Battery current in an electric lift system, 44.4 V, has to be split between two wings. One conductor does this for plus and an identical one for minus: 100 a year.

- Current enters at the centre and leaves half to each side: 160 A in hover, 330 A for seconds.
- Three M6 studs in a row, at -26, 0 and 26 mm. Nuts sit below, flush in a nylon block; lugs or fuses are clamped on top.
- The centre lug's palm is 17 mm wide, the outer lugs' 14 mm. Fuse strips are 12 mm wide and start 20 mm from the centre.
- Each fuse's far end rests on a seat 3 mm above the block, and must lie flat.
- It must stay in place while the studs are open; 2.9 mm tapping screws with 5.5 mm heads are at hand.
- Free room: 95 mm along the row, 9.5 mm to each side of it.

Copper, laser-cut from 3 mm sheet: the thickness equals the fuse seat's height, so a fuse lies flat across both.

The bar is 17 mm wide, which supports the whole palm of the centre lug. Its weakest section is through a 6.6 mm stud hole: (17 - 6.6) × 3 = 31 mm². Half the hover current, 80 A, makes 2.6 A/mm² there, and the short peak about 5.3.

At 68 mm long it reaches 8 mm beyond the outer studs, so the 14 mm palms are fully supported too. Nut, bar and lug are clamped metal on metal, and the nylon carries none of the clamping force.

Two 3.2 mm holes at ±14 mm take the tapping screws that hold the bar while the studs are open. At that spot the 5.5 mm heads clear the centre lug by 2.7 mm and the outer lugs by 2.2 mm.

CAD program (CadQuery, mm):

```python
"""Bus bar."""

import cadquery as cq

BOTH = (1, -1)
CLEAR = {2: 2.4, 2.2: 2.5, 2.9: 3.2, 3: 3.4, 4: 4.5, 5: 5.5, 6: 6.6}  # holes for screws
BUS_BAR = (68, 17, 3)
BUS_PITCH = 26
BUS_BAR_FIX = 14

BAR_STUDS = [(k * BUS_PITCH, 0) for k in (-1, 0, 1)]
BAR_SCREWS = [(side * BUS_BAR_FIX, 0) for side in BOTH]


def make_bus_bar():
    return (
        cq.Workplane("XY")
        .box(*BUS_BAR, centered=(True, True, False))
        .edges("|Z")
        .fillet(3)
        .faces(">Z")
        .workplane(origin=(0, 0, 0))
        .pushPoints(BAR_STUDS)
        .hole(CLEAR[6])
        .pushPoints(BAR_SCREWS)
        .hole(CLEAR[2.9])
    )


result = make_bus_bar()
```
